- Seal the joint between the two metal shells that house a drone's motor controller.
- Datum: motor axis in the joint plane, x away from the aircraft.
- Shell outline: a 34 mm radius about the datum and an 18 mm radius about (27, 0), joined by tangents. A throat 34 mm wide runs back to x = -40. The wall is 2.5 mm thick.
- Stops hold the shells 1.2 mm apart: rings 7 mm across at (29, ±12), with a screw through each. Behind the throat the shells close on the 30 mm arm tube, which keeps the same gap there.
- The screws enter from outside, through the lower shell. At the joint their bosses are 10.8 mm across on the lower shell and 7.4 mm on the upper.
- At x = -40 a rubber cable grommet, 12.5 mm across when free, sits in a 12 mm hole in the joint at y = 0.
- Water jets to IP65, dust, pesticide and warmth from the controller.
- Six housings per aircraft, 18,000 a year.

The stops and the tube fix the gap, so thickness alone sets the squeeze: 1.5 mm rubber pressed to 1.2 mm is 20 %. Solid NBR suits such a narrow joint. A flat shape with no height detail is cut from self-adhesive sheet on a steel-rule die, and the adhesive holds it while the shells close.

The strip follows the outline 0.2 mm inside the edge. Solid rubber keeps its volume, so the 2.3 mm that lies on the wall spreads to 2.3 × 1.5 / 1.2 = 2.9 mm, about 0.3 mm each way. A bead some 0.1 mm proud therefore shows at the joint, which does no harm. The strip is 3.2 mm wide and covers the rest of the 2.5 mm wall with some overhang inward, which allows for placing by hand.

At the two screws it widens to eyes 11.2 mm across. Their 7.2 mm holes clear the stop rings, so that metal and not rubber takes the screw force. The screw holes lie inside the strip, so the eyes must seal them off too, and for that they need metal behind them on both shells. On the inner side the upper shell's 7.4 mm bosses back only 0.1 mm of rubber round each hole, which lets a water jet past the screws to the controller. The upper shell's designer is therefore asked to widen them to 11.2 mm across at the joint, as wide as the eyes, before the shells are made. They then press on 2 mm of rubber all round each hole, and the lower shell's 10.8 mm bosses on 1.8 mm. The strip is cut open over 12 mm at the throat, where its two ends press against the cable grommet and close the ring.

The part in CadQuery (millimetres):

```python
"""Base gasket. It runs all round the controller's room; its two ends press against the cable grommet at the throat.
z = 0 is its underside, on the lower shell, 0.6 below the joint plane."""

import math
import cadquery as cq

ROTOR_R = 700
FOLD_R = 327
GASKET = 1.5
GASKET_WIDTH = 3.2
TUBE_START, TUBE_LENGTH = 3, 330
POD_D = 68
POD_NOSE = 45
THROAT_HALF = 17
TUBE_END = FOLD_R + TUBE_START + TUBE_LENGTH - ROTOR_R
POD_LEAD_HOLE = 12
POD_SCREWS, POD_STOP_D = [(29, -12), (29, 12)], 7  # each screw draws the cover against a shim, which sets the gasket's squeeze


def polar(r, angle):
    """The point r along a ray."""
    return (r * math.cos(math.radians(angle)), r * math.sin(math.radians(angle)))


def pod_plan(wall=0):
    """The pod's closed outline, wall inside its outer face."""
    r, nose = POD_D / 2 - wall, 18 - wall
    reach = POD_NOSE - 18
    slope = math.degrees(math.acos((r - nose) / reach))
    x, y = polar(r, slope)
    nose_x, nose_y = polar(nose, slope)
    end, half = TUBE_END + wall, THROAT_HALF - wall

    # the fillet between the throat and the round room
    fillet = 3 + wall
    fillet_y = half + fillet
    fillet_x = -math.sqrt((r + fillet) ** 2 - fillet_y**2)
    room_x, room_y = fillet_x * r / (r + fillet), fillet_y * r / (r + fillet)

    return (
        cq.Workplane("XY")
        .moveTo(end, -half)
        .lineTo(fillet_x, -half)
        .tangentArcPoint((room_x, -room_y), relative=False)
        .threePointArc((0, -r), (x, -y))
        .lineTo(reach + nose_x, -nose_y)
        .threePointArc((reach + nose, 0), (reach + nose_x, nose_y))
        .lineTo(x, y)
        .threePointArc((0, r), (room_x, room_y))
        .tangentArcPoint((fillet_x, half), relative=False)
        .lineTo(end, half)
        .close()
    )


screws = cq.Workplane("XY").pushPoints(POD_SCREWS)
lead_gap = (
    cq.Workplane("XY")
    .box(POD_D, POD_LEAD_HOLE, GASKET, centered=(False, True, False))
    .translate((-POD_D, 0, 0))
)

gasket = (
    pod_plan(0.2)
    .extrude(GASKET)
    .cut(pod_plan(0.2 + GASKET_WIDTH).extrude(GASKET))
    .union(screws.circle(5.6).extrude(GASKET))
    .cut(screws.circle(POD_STOP_D / 2 + 0.1).extrude(GASKET))
    .cut(lead_gap)
)

result = gasket
```
